This piece holds the reducer that drives a robot's lifting crank. All positions are from the crank's axis, which is level. The reducer has a 118 mm pilot and six M10 screws on a 140 mm circle, the first 30° above horizontal. The steel floor plate is 94 mm below. A cross wall 64 mm high stands on it 82 mm in front, and another, 36 mm high, 86 mm behind. A cable cover rests 84 mm above the axis on two M5 screws, 32 mm fore and aft. The crank's rod pulls rearward with up to 8 kN, 47.5 mm out from the reducer's seat, and the reducer's torque is 313 N m rated and 940 N m at the drive's peak. The pilot bore must stay round in the finished frame; 1,000 frames are built a year.

A 12 mm plate of S355 stands on the floor plate between the two cross walls, and the rear wall backs it against the rod's pull. It is laser-cut, and the pilot is bored to 117 mm while the plate is still loose. Welding three of its edges can pull a finished bore out of round, and the reducer has only 0.06 mm of play in it, so the last millimetre, to 118 mm, is bored in the welded frame, with a bar put through from the side.

The welds still keep away from the bore, so that they pull it little and the last cut is even. The foot's weld is 35 mm from it. A weld up the full height of the front wall would come within 28 mm, so above 40 mm the front edge steps back by 4 mm and only the lower part is welded.

The six M10 threads are tapped after welding. Two blind M5 threads in the top edge take the cable cover. The top corners are rounded to 36 mm, which still leaves flat edge at both threads.

The part in FreeCAD (millimetres):

```python
"""Reducer mount. Drawn round the crank's axis."""

import math
import FreeCAD as App
import Part
from FreeCAD import Vector


def sin(angle):
    return math.sin(math.radians(angle))


def cos(angle):
    return math.cos(math.radians(angle))


def ring(diameter, count, start=0):
    return [(diameter / 2 * cos(start + 360 * k / count), diameter / 2 * sin(start + 360 * k / count)) for k in range(count)]


CLEARANCE = 22
FLOOR_T = 4
THICK = 12
BULKHEAD_T = 10
FLOOR_Z = CLEARANCE + FLOOR_T
RIB_FRONT = -270
CRANK_Y = -178
CRANK_Z = 120
MOUNT_REAR = -92
MOUNT_TOP = 204
REDUCER_PILOT = 118
MOUNT_SEAM, MOUNT_RELIEF = 40, 4  # above this height the mount stands off the bulkhead, so no weld comes within 35 of its bore
REDUCER_SCREWS, CABLE_PLATE_SCREWS, SMALL_EDGE_THREAD = ring(140, 6, 30), (-32, 32), 11
THREAD_PITCH = {3: 0.5, 4: 0.7, 5: 0.8, 6: 1, 8: 1.25, 10: 1.5, 12: 1, 16: 2}
TAP_DRILL = {5: 4.2, 6: 5, 16: 14}
LEAD_IN = 0.5  # chamfer at the mouth of each fitted bore


def holes(points, diameter):
    """Round holes through the plate."""
    return [Part.makeCylinder(diameter / 2, THICK + 2, Vector(x, y, -1)) for x, y in points]


def lead_in(mouth, inward, diameter):
    return Part.makeCone(diameter / 2 + LEAD_IN, diameter / 2 - 0.2, LEAD_IN + 0.2, mouth, inward)


def drilled_depth(size, thread):
    return thread + 3 * THREAD_PITCH[size]


def blind_thread(mouth, inward, size, thread):
    """Tapped hole, with the tap drill's run-out and point."""
    core, depth = TAP_DRILL[size] / 2, drilled_depth(size, thread)
    tapped = Part.makeCylinder(size / 2, thread, mouth, inward)
    drilled = Part.makeCylinder(core, depth, mouth, inward)
    point = Part.makeCone(core, 0, 0.6 * core, mouth + inward * depth, inward)
    return tapped.multiFuse([drilled, point]).removeSplitter()


def round_off(plate, points, radius):
    """Rounds the upright edges of the plate that lie at these points."""
    edges = [e for e in plate.Edges if any(math.dist((e.CenterOfMass.x, e.CenterOfMass.y), p) < 0.01 for p in points)]
    return plate.makeFillet(radius, edges)


front, rear, foot, top = RIB_FRONT + BULKHEAD_T - CRANK_Y, MOUNT_REAR - CRANK_Y, FLOOR_Z - CRANK_Z, MOUNT_TOP - CRANK_Z
outline = [(front, foot), (rear, foot), (rear, top), (front + MOUNT_RELIEF, top), (front + MOUNT_RELIEF, foot + MOUNT_SEAM + MOUNT_RELIEF), (front, foot + MOUNT_SEAM)]
mount = Part.Face(Part.makePolygon([Vector(x, y, 0) for x, y in outline + outline[:1]])).extrude(Vector(0, 0, THICK))
mount = round_off(mount, [(rear, top), (front + MOUNT_RELIEF, top)], 36)
mount = mount.cut(holes([(0, 0)], REDUCER_PILOT) + holes(REDUCER_SCREWS, 10))
mount = mount.cut(lead_in(Vector(0, 0, 0), Vector(0, 0, 1), REDUCER_PILOT))
mount = mount.cut([blind_thread(Vector(u, top, THICK / 2), Vector(0, -1, 0), 5, SMALL_EDGE_THREAD) for u in CABLE_PLATE_SCREWS])

result = mount
Part.show(result)
```
